- Stops wind and driven rain under a rubber flap that bridges the top of a roof bay.
- Datum: the flap's underside at its lower edge.
- The flap is EPDM, 2 mm thick, and flat for 52 mm uphill of that edge.
- The roof sheet lies 10.5 mm below the flap, parallel to it. It slides up to 10 mm along the slope as it warms. Down its top run 16 shallow V-grooves, 8 mm wide and 0.8 mm deep, one every 57.6 mm.
- Cover strips bound the bay on both sides, 940 mm apart. The flap rests on their tops, 11 mm above the sheet, and sags by 0.5 mm between them. No gap may stay open beside them.
- The part hangs from the flap and arrives on site already joined to it. Fitters push the two uphill together, over the last 12 mm.
- No load but wind. Frost and sun.
- Five to a roof, 10,000 a year.

The lip joins an EPDM flap, so it is EPDM too, extruded and cut, and bonded on in the factory. A root 12 mm wide and 2 mm thick gives the bond its area.

From the root the lip slopes down at 45 degrees, 0.8 mm thick, and ends under the flap's edge. It is 11.5 mm deep where the sheet leaves 10.5 mm, so it stays pressed by 1 mm. A slanted lip bends more easily than an upright one, but 2.1 mm thick it would still be too stiff: in EPDM of 5 MPa, 1 mm would take about 9 N over the bay, and the flap would bear down with only about 1 N. So the lip would lift the flap, to some 0.4 mm above the strips. At 0.8 mm it bends by 1 mm under 0.5 N. With this lighter lip on it the flap still bears down with some 0.9 N, and stays on the strips.

Thick or thin, the lip spans the sheet's grooves and leaves up to 0.8 mm open in each. Fitters must fill them flush under the lip, over a length of 30 mm, with neutral silicone made for polycarbonate. They do so before the sheet is laid, centred 70 mm from its top end, and let it cure before the flap is pushed up: the lip would wipe wet silicone out, or stick to the sheet, which must slide.

It leans downhill, and so trails behind its root when the flap is pushed up into place. At 948 mm the slope is 8 mm longer than the bay, and its thin ends bend against the strips when it is fitted. They stay there in frost: 40 K colder, the EPDM shrinks by 6 mm (0.16 mm per metre and kelvin) and the bay by only 1 mm, which leaves the slope 3 mm longer than the bay. A lip of 941 mm, a tight fit when new, could open 2 mm at each end. The root is too thick to bend like that, so it is cut back to 936 mm, and the bond ends with it.

The model, in CadQuery:

```python
"""Wall seal lip."""

import cadquery as cq

PITCH = 1000
RAFTER_W = 60
SHEET_AT, SHEET_T = 96, 16
COVER_TOP = 123
SQUEEZE = 1
FLAP_PRESS = 0.5
ROOT_L, ROOT_T, ROOT_W = PITCH - RAFTER_W - 4, 2, 12  # clears the covers, so that the slope's ends can bend
SLOPE_L, SLOPE_T = PITCH - RAFTER_W + 8, 0.8  # thin ends bend against the covers, and still reach them in frost
SLOPE_ACROSS = SLOPE_T * 2 ** 0.5  # the same thickness along x, at 45 degrees
DROP = COVER_TOP - FLAP_PRESS - SHEET_AT - SHEET_T + SQUEEZE


def slope_section():
    """Hangs under the flap, whose edge is x = 0, and presses on the sheet."""
    return (
        cq.Workplane("XY")
        .polyline([
            (-DROP - SLOPE_ACROSS, 0),
            (-SLOPE_ACROSS, -DROP),
            (0, -DROP),
            (-DROP, 0),
        ])
        .close()
    )


def root_section():
    """Bonded to the flap; its downhill side ends inside the slope."""
    return (
        cq.Workplane("XY")
        .polyline([
            (-DROP - ROOT_W, 0),
            (-DROP - ROOT_W, -ROOT_T),
            (-DROP - SLOPE_ACROSS / 2 + ROOT_T, -ROOT_T),
            (-DROP - SLOPE_ACROSS / 2, 0),
        ])
        .close()
    )


slope = slope_section().extrude(SLOPE_L / 2, both=True)
root = root_section().extrude(ROOT_L / 2, both=True)
lip = slope.union(root)

result = lip
```
